- Carries a cam roller in an exoskeleton joint and passes the pull of two springs to it; eight a year.
- Measured from the joint's axis, y along the slide, at rest. Depths are from the face of the slide's carriage.
- Carriage: 20 mm wide, four M3 threads at x = ±7.5, y = 32 and 42.
- Roller: a 5 × 16 × 5 mm ball bearing at y = 24, from 7 to 12 mm deep, held by an M5 screw.
- Springs: their hooks pull down at x = ±42, about 7.5 mm deep, on posts with 4 mm shanks centred at y = 20. The pull is 84 to 196 N each.
- Two 5 mm rest pins at x = ±20 have their tops at y = 13.8. An 8 mm post centred 46.7 mm up and 46.7 mm to one side ends the travel.
- Stroke: 16 mm.
- A shaft sleeve of 9.9 mm radius passes under the part.

The load is a beam problem: two springs pull at the ends, the roller pushes in the middle. I mill a T, 6 mm thick, from 8 mm plate of 7075, as the roller's boss adds 1 mm. The crossbar is 12 mm high with round ends, 96 mm overall. At full pull it sees 196 × 29 / 144 ≈ 39 MPa where it meets the stem, and 14 mm fillets there lower that further.

The bar's underside lies at y = 14, just above the rest pins and about 4 mm clear of the shaft sleeve. Its round end meets the 8 mm post after 17.8 mm, beyond the stroke.

The stem is 26 mm wide and covers the carriage's four threads. Its M3 heads are sunk by 2.5 mm. An 8.4 mm boss, 1 mm high, bears on the roller's inner ring only, so the outer ring turns free. The M5 thread runs through boss and plate, 7 mm long. The spring posts get reamed 4 mm holes.

CAD program (CadQuery, mm):

```python
"""Yoke. x and y start at the joint's axis. z = 0 is the face toward the roller; the carriage's face lies on z = 6, so a depth is 6 - z."""

import cadquery as cq

BOTH = (-1, 1)
CLEARANCE = {3: 3.4, 4: 4.5, 5: 5.5, 6: 6.6, 8: 8.5}
COUNTERBORE = {3: 6, 5: 9.5, 8: 14.5}
BEARINGS = {"6903": (17, 30, 7), "6003": (17, 35, 10), "6804": (20, 32, 7), "625": (5, 16, 5), "624": (4, 13, 5)}
CAM_BASE_R = 16
ROLLER_Y = CAM_BASE_R + BEARINGS["625"][1] / 2
YOKE_T = 6
YOKE_BOSS = 1
YOKE_END_Y = 20
YOKE_END_R = 6
YOKE_TOP = 47
YOKE_W = 26
POST_SHANK = 4
SPRING_X = 42
CARRIAGE_Y = 37
CARRIAGE_HOLES = (15, 10)

YOKE_SCREWS = [(a * CARRIAGE_HOLES[0] / 2, CARRIAGE_Y + b * CARRIAGE_HOLES[1] / 2) for a in BOTH for b in BOTH]
YOKE_BOSS_D, YOKE_SEAT = 8.4, 2.5

bottom = cq.Workplane("XY")
top = cq.Workplane("XY", origin=(0, 0, YOKE_T))

arms = bottom.center(0, YOKE_END_Y).slot2D(2 * SPRING_X + 2 * YOKE_END_R, 2 * YOKE_END_R).extrude(YOKE_T)
plate = cq.Workplane("XY", origin=(0, YOKE_END_Y, 0)).box(
    YOKE_W, YOKE_TOP - YOKE_END_Y, YOKE_T, centered=(True, False, False)
)
inner_corners = cq.selectors.BoxSelector(
    (-YOKE_W / 2 - 1, YOKE_END_Y + YOKE_END_R - 1, -1),
    (YOKE_W / 2 + 1, YOKE_END_Y + YOKE_END_R + 1, YOKE_T + 1),
)

yoke = (
    arms.union(plate)
    .edges("|Z and >Y").fillet(3)
    .edges("|Z").edges(inner_corners).fillet(14)
)

yoke = (
    yoke
    # bears on the roller's inner ring
    .copyWorkplane(bottom).pushPoints([(0, ROLLER_Y)]).circle(YOKE_BOSS_D / 2).extrude(-YOKE_BOSS)
    .copyWorkplane(bottom).pushPoints(YOKE_SCREWS).circle(COUNTERBORE[3] / 2).cutBlind(YOKE_SEAT)
    .copyWorkplane(top).pushPoints(YOKE_SCREWS).hole(CLEARANCE[3])
    .copyWorkplane(top).pushPoints([(0, ROLLER_Y)]).hole(5)
    .copyWorkplane(top).pushPoints([(s * SPRING_X, YOKE_END_Y) for s in BOTH]).hole(POST_SHANK)
)

result = yoke
```
